This part hangs a gripper head under a travelling arm and joins it to guides and drive. Datum: the head's centre, X across the arm, Y along the travel, in mm.

- Above: four guide blocks at x = ±247, y = -30 and 190, each tapped M8 on a 40 x 40 square
- Above: a drive tongue at x = 0, taking M12 screws at y = 148, 180 and 212; the belt pulls 1,430 N, and 3,580 N at its peak, 105 mm above the part
- Below: four head pillars with 16 mm spigots at (±190, ±180), which must locate the head; an M10 screw and a 38 mm cap on top of the plate hold each one
- Below: a valve block, M6 screws at (±140, -170)
- Above: an energy chain's end, M6 screws at x = -460 and -360, y = -10
- Two end buffers, 40 mm across, meet it at x = ±247, y = 240

Head and bottles weigh under 200 kg. Every kilogram also loads the lift. Twelve a year, indoors.

All the neighbours except the buffers meet on two parallel planes, so one flat plate serves. I choose 15.88 mm 6061-T6, laser-cut, then drilled, tapped and reamed. Steel of that thickness would weigh nearly three times as much, and the lift carries it.

Strength is no problem. Half the load, under 1,000 N, sits 57 mm inside each rail line: 57 N m. Between the pillars the window leaves 225 mm of plate to bear it, at about 6 MPa. The belt's peak of 376 N m adds some 19 MPa. The thickness gives thread length for the M6 screws and an edge for the buffers.

The pillar holes are reamed to 16 H7, so the spigots place the head. The block and tongue holes have clearance, and the blocks align themselves on the rails. A 260 x 220 mm window in the lightly loaded middle saves 2.4 kg. On the left a 60 mm wide ear reaches out to x = -472 for the energy chain, which spares a separate bracket. Outside corners have an 8 mm radius.

The model, in build123d:

```python
"""Carriage plate. About the head's centre."""

from build123d import *

X, Y, Z = Vector(1, 0, 0), Vector(0, 1, 0), Vector(0, 0, 1)
PLATE_8 = 7.94
PLATE_16 = 15.88
CLEAR = {4: 4.5, 5: 5.5, 6: 6.6, 8: 9, 10: 11, 12: 13.5, 14: 15.5, 16: 17.5}
RAIL_30 = dict(w=28, h=26, screw=8, pitch=80, count=15, end=32, sink=(14, 12), block=(60, 97), height=45, holes=40, tap=10)
TRANSFER_BLOCK_Y = (1270, 1490)
ARM_W = 570
ARM_INSIDE = ARM_W - 2 * PLATE_8
RAIL_BAR_W = 60
TRANSFER_RAIL_X = (ARM_INSIDE - RAIL_BAR_W) / 2
CARRIAGE_W = 560
CARRIAGE_Y = (1095, 1540)
TONGUE_HOLES = (-32, 0, 32)
TRANSFER_TONGUE_Y = 1480
BOTTLE_Y = 1300
HEAD_BEAM_Y = 180
PILLAR_X = 190
PILLAR_SPIGOT = 16
VALVE_HOLES = (-140, 140)
HEAD_VALVES_Y = 1130
ANCHOR_L = 60
ANCHOR_REACH = 125
CHAIN_X = -ARM_W / 2 - ANCHOR_REACH
TOW_Y = 1290
CHAIN_END_HOLES = 100
CUT = Mode.SUBTRACT
AXES = {"X": X, "Y": Y, "Z": Z}
CENTRE = [(0, 0)]


def mid(size, centre=0):
    return centre - size / 2, centre + size / 2


def both(value):
    return -value, value


def grid(us, vs):
    return [(u, v) for u in us for v in vs]


def shifted(points, du, dv):
    return [(u + du, v + dv) for u, v in points]


def across(axis, level):
    return {"X": Plane.YZ.offset(level), "Y": Plane.XZ.offset(-level), "Z": Plane.XY.offset(level)}[axis]


def pull(sketch, axis, span, mode):
    extrude(sketch.sketch, abs(span[1] - span[0]), dir=AXES[axis], mode=mode)


def pad(axis, us, vs, span, r=0, mode=Mode.ADD, spots=CENTRE):
    """A rectangle with corners of radius r, extruded over span."""
    with BuildSketch(across(axis, min(span))) as sketch, Locations(shifted(spots, sum(us) / 2, sum(vs) / 2)):
        w, h = abs(us[1] - us[0]), abs(vs[1] - vs[0])
        RectangleRounded(w, h, r) if r else Rectangle(w, h)
    pull(sketch, axis, span, mode)


def block(xs, ys, zs, r=0, mode=Mode.ADD, spots=CENTRE):
    pad("Z", xs, ys, zs, r, mode, spots)


def prism(axis, outline, span, r=0, mode=Mode.ADD):
    with BuildSketch(across(axis, min(span))) as sketch:
        Polygon(*outline, align=None)
        if r:
            fillet(sketch.vertices(), r)
    pull(sketch, axis, span, mode)


def boss(axis, d, span, spots=CENTRE, mode=Mode.ADD):
    if spots:
        with BuildSketch(across(axis, min(span))) as sketch, Locations(spots):
            Circle(d / 2)
        pull(sketch, axis, span, mode)


def holes(axis, d, span, spots=CENTRE):
    boss(axis, d, span, spots, CUT)


def block_holes(rail, xs, ys):
    return [spot for x, y in grid(xs, ys) for spot in grid(mid(rail["holes"], x), mid(rail["holes"], y))]


PILLAR_SPOTS = grid(both(PILLAR_X), both(HEAD_BEAM_Y))

(front, back), half, ear = [y - BOTTLE_Y for y in CARRIAGE_Y], CARRIAGE_W / 2, CHAIN_X - CHAIN_END_HOLES / 2 - 12
span, ear_front, ear_back = (0, PLATE_16), *mid(ANCHOR_L, TOW_Y - BOTTLE_Y)
with BuildPart() as plate:
    prism("Z", [(-half, front), (half, front), (half, back), (-half, back), (-half, ear_back), (ear, ear_back), (ear, ear_front), (-half, ear_front)], span, r=8)
    block(mid(260), mid(220), span, 30, CUT)
    holes("Z", CLEAR[8], span, block_holes(RAIL_30, both(TRANSFER_RAIL_X), [y - BOTTLE_Y for y in TRANSFER_BLOCK_Y]))
    holes("Z", CLEAR[12], span, shifted(grid([0], TONGUE_HOLES), 0, TRANSFER_TONGUE_Y - BOTTLE_Y))
    holes("Z", PILLAR_SPIGOT, span, PILLAR_SPOTS)  # H7
    holes("Z", 6, span, grid(VALVE_HOLES, [HEAD_VALVES_Y - BOTTLE_Y]) + grid(mid(CHAIN_END_HOLES, CHAIN_X), [TOW_Y - BOTTLE_Y]))

result = plate.part
```
